This is the rear housing of a round plug: it covers the soldered wires and carries the cable gland. Heights start at its front face.

- Plug body: male 3/4-20 UNEF thread to 7.3, then a 17.1 pilot with a 1 mm O-ring in a 15.6 groove, centred at 10.9. Its end, at 12.3, is our stop, tightened by hand to 2 N m.
- Wiring: solder joints reach 18.3 and a radius of 7.25.
- Gland nut: Pg13.5, 3 N m by spanner. It bottoms on our end, 12 above the clamp's seat, and pulls with 735 N.
- Clamp: plastic, base 16.6 across, with twelve grooves 1.2 wide down to 15.3. It must not turn. Its inner edge presses a rubber foot, 15.3 x 2, that must seal.
- Cable: up to 11, pulled with 100 N.

Outdoors, knocked about, IP67. Total length at most 46 mm; 20,000 a year.

I turn it from C360 brass, which a scratch through the nickel doesn't harm as it would zinc.

From the front come 7.5 mm of thread and then a 17.2 mm land, which squeezes the O-ring to 0.8 mm, a fifth. A 0.6 mm cone leads the ring in. The step down to the 15.6 chamber stops the body. The chamber runs on plain to 26, which gives the wires room beyond the joints; its 4.45 mm wall is heavy but cheap to bore.

A 12.5 hole passes the cable. Behind it, a pocket 15.5 wide and 1.6 deep squeezes the 2 mm foot by a fifth. Twelve broached splines, 1 mm wide, hold the clamp, and a groove under them takes the chips.

The spigot is thinnest at its neck, 18.9 over 17.2. It carries up to (735 + 100) N / 48 mm² = 17 MPa. A knurl of 72 grooves at the front gives grip for the 2 N m. The whole is 41.5 mm long.

The part in CadQuery (millimetres):

```python
"""Backshell."""

import cadquery as cq

BODY_D, BODY_MINOR = 19.05, 17.9  # 3/4-20 UNEF, barrel to backshell
GLAND_D = 20.4
EDGE, KNURL_DEPTH, KNURL_RISE = 0.3, 0.3, 0.1
MOULD_PLAY = 0.2
BARREL_L = 35.5
LAND_D = 17.2  # the body seal's bore, under the thread's core so that the O-ring passes unharmed
SHELL_Z = 23.2
SHELL_D, SHELL_L, SHELL_ROUND, SHELL_EDGE = 24.7, 29.5, 0.7, 0.4
SHELL_KNURL_TOP, SHELL_GROOVES = 10, 72
SPIGOT_L, SPIGOT_NECK_D, SPIGOT_NECK_L = 12, 18.9, 2.2
SHELL_THREAD_L, LAND_Z, LAND_LEAD = 7.5, 9.3, 0.6
CHAMBER_D, CHAMBER_L = 15.6, 26  # room for the wires
CABLE_HOLE = 12.5
SEAT_D, SEAT_DEPTH = 17.2, 12  # the cage stands here
SPLINE_D, SPLINE_W, SPLINE_TOP, CHIP_ROOM = 16.8, 1, 3.5, 1.1  # keep cage and cable from turning with the nut
POCKET_D, POCKET_DEPTH = 15.5, 1.6  # takes the cable seal's foot, squeezed by a fifth
SHELL_PLAIN_D, SHELL_STOP = SHELL_D - 2 * KNURL_RISE, BARREL_L - SHELL_Z
SHELL_TOP = SHELL_L + SPIGOT_L
FINGERS = 12


def half_section(*corners):
    """Half the section of a round piece, from (diameter, height) corners."""
    return cq.Workplane("XZ").polyline([(d / 2, z) for d, z in corners]).close()


def straight_knurl(d, top, grooves):
    """V grooves with flat lands between them, which run out at the mouth."""
    return (
        cq.Workplane("XY")
        .polarArray(d / 2, 0, 360, grooves)
        .polygon(4, 2 * KNURL_DEPTH)
        .extrude(top)
    )


def broach_section():
    """The splined hole that takes the cage's base."""
    return (
        cq.Sketch()
        .circle(SPLINE_D / 2)
        .parray(SPLINE_D / 2, 180 / FINGERS, 360, FINGERS)
        .rect(SPLINE_D - POCKET_D + MOULD_PLAY, SPLINE_W, mode="s")
        .reset()
    )


lead, seat = (GLAND_D - SPIGOT_NECK_D) / 2, SHELL_TOP - SEAT_DEPTH
shell = (
    half_section(
        (BODY_D, 0), (SHELL_D - 2 * SHELL_EDGE, 0), (SHELL_D, SHELL_EDGE),
        (SHELL_D, SHELL_KNURL_TOP), (SHELL_PLAIN_D, SHELL_KNURL_TOP + EDGE),
        (SHELL_PLAIN_D, SHELL_L), (SPIGOT_NECK_D, SHELL_L),
        (SPIGOT_NECK_D, SHELL_L + SPIGOT_NECK_L), (GLAND_D, SHELL_L + SPIGOT_NECK_L + lead), (GLAND_D, SHELL_TOP - lead),
        (SPIGOT_NECK_D, SHELL_TOP), (SEAT_D + 2 * EDGE, SHELL_TOP), (SEAT_D, SHELL_TOP - EDGE),
        (SEAT_D, seat + SPLINE_TOP), (POCKET_D, seat + SPLINE_TOP),
        (POCKET_D, seat + CHIP_ROOM), (SEAT_D, seat + CHIP_ROOM), (SEAT_D, seat), (POCKET_D, seat),
        (POCKET_D, seat - POCKET_DEPTH), (CABLE_HOLE, seat - POCKET_DEPTH), (CABLE_HOLE, CHAMBER_L),
        (CHAMBER_D, CHAMBER_L), (CHAMBER_D, SHELL_STOP), (LAND_D, SHELL_STOP), (LAND_D, LAND_Z), (BODY_MINOR, LAND_Z - LAND_LEAD),
        (BODY_MINOR, SHELL_THREAD_L), (BODY_D, SHELL_THREAD_L))
    .revolve(360, (0, 0), (0, 1))
    .edges("%CIRCLE")
    .filter(lambda e: abs(e.radius() - SHELL_PLAIN_D / 2) < 1e-3 and abs(e.Center().z - SHELL_L) < 1e-3)
    .fillet(SHELL_ROUND)
)
broach = (
    cq.Workplane("XY", origin=(0, 0, seat + CHIP_ROOM))
    .placeSketch(broach_section())
    .extrude(SPLINE_TOP)
)

result = shell.cut(broach).cut(straight_knurl(SHELL_D, SHELL_KNURL_TOP, SHELL_GROOVES))
```
